Moves the wedge that locks a tool onto an excavator coupler. Pulling in locks, pushing out releases.

Datum: the wedge's back face with the wedge locked, z forward along the cylinder.
- Cylinder: bore 28 mm, floor at z = −88
- Gland: rod bore 16.1 mm, inner end at z = −40 with a 25 mm face
- Stroke: 30 mm, ended by the gland
- Wedge: socket 17.5 mm across and 19.5 mm deep. A 6 mm roll pin crosses it at z = 11 and is good for 26 kN in double shear. The wedge must find its own place on its seats, so it may not be held rigidly
- Oil: 210 bar on either side
- Wet and gritty outside the gland
- 250 a year

Piston and rod are one piece of C45, turned in one holding, so they run true and no joint can leak or loosen. The 16 mm rod is ground and chromed for its seal and the grit.

On the ring of 415 mm², 210 bar pulls with 8.7 kN, a third of what the pin stands. An 8 mm cross hole at z = 10 takes the pin with play, and the rod is loose in its socket, so the wedge floats. Pushing gives 12.9 kN. Then the rod's end, 0.5 mm short of the socket's floor, does the work and the pin is spared.

The gland goes on over the rod's end, so its seal must slide across the cross hole. Left sharp, the hole's edges, down to 60° at its sides, can cut the seal. So both mouths have a radius of 0.5 mm all round, polished before chroming.

The piston is 17 mm long and 27.7 mm across, with grooves for a guide ring and a double-acting seal. Its front has a 22 mm nose, 2 mm high, which meets the gland. The gap round it lets oil reach the piston's face to start the return.

The part in CadQuery (millimetres):

```python
"""Lock piston. Piston and rod in one; the wedge floats on its cross hole. z runs along the lock, from the wedge's back"""

import cadquery as cq

LOCK_STROKE = 30
FLOAT = 0.5  # each way, for pieces that must find their own place
LEAD_IN = 0.5
WEDGE_PIN = (6, 30)
WEDGE_PIN_X = 11
WEDGE_SOCKET = 19.5
LOCK_SHOULDER = -40
LOCK_BORE = 28
LOCK_ROD = 16
LOCK_PISTON_L = 17
LOCK_GUIDE_RING, LOCK_PISTON_SEAL = (25, 4.5, 4.2), (20.5, 10.8, 3.2)  # grooves: root, place from the rear, width


def groove(d, root, z, width):
    """The four corners of a groove about z, for a profile that rises."""
    return [(d, z - width / 2), (root, z - width / 2), (root, z + width / 2), (d, z + width / 2)]


LOCK_PISTON_REAR = LOCK_SHOULDER - LOCK_STROKE - LOCK_PISTON_L
LOCK_EYE_D = WEDGE_PIN[0] + 4 * FLOAT
LOCK_EYE_ROUND = 0.5  # polished: the gland's seal slides across the hole
LOCK_EYE = (-LOCK_ROD / 2, 0, WEDGE_PIN_X - 2 * FLOAT)  # the pin bears on its far side

rear, front, d, end = LOCK_PISTON_REAR, LOCK_PISTON_REAR + LOCK_PISTON_L, LOCK_BORE - 0.3, WEDGE_SOCKET - FLOAT
grooves = [corner for root, z, width in (LOCK_GUIDE_RING, LOCK_PISTON_SEAL) for corner in groove(d, root, rear + z, width)]
profile = [  # (diameter, z)
    (0, rear),
    (d - 2 * LEAD_IN, rear),
    (d, rear + LEAD_IN),
    *grooves,
    (d, front - 2 - LEAD_IN),
    (d - 2 * LEAD_IN, front - 2),
    (22, front - 2),
    (22, front),
    (LOCK_ROD, front),
    (LOCK_ROD, end - 3),
    (LOCK_ROD - 2, end),
    (0, end),
]

piston = (
    cq.Workplane("YZ")  # its seam lies clear of the hole
    .polyline([(diameter / 2, z) for diameter, z in profile])
    .close()
    .revolve(360, (0, 0, 0), (0, 1, 0))
)
eye = (
    cq.Workplane("YZ", origin=LOCK_EYE)
    .workplane(offset=-1)  # the cut runs out past both sides
    .circle(LOCK_EYE_D / 2)
    .extrude(LOCK_ROD + 2)
)
piston = (
    piston.cut(eye)
    .edges()
    .filter(lambda e: 0 < e.Center().z < end - 3 and abs(e.Center().x) > 1)  # both mouths
    .fillet(LOCK_EYE_ROUND)
)

result = piston
```
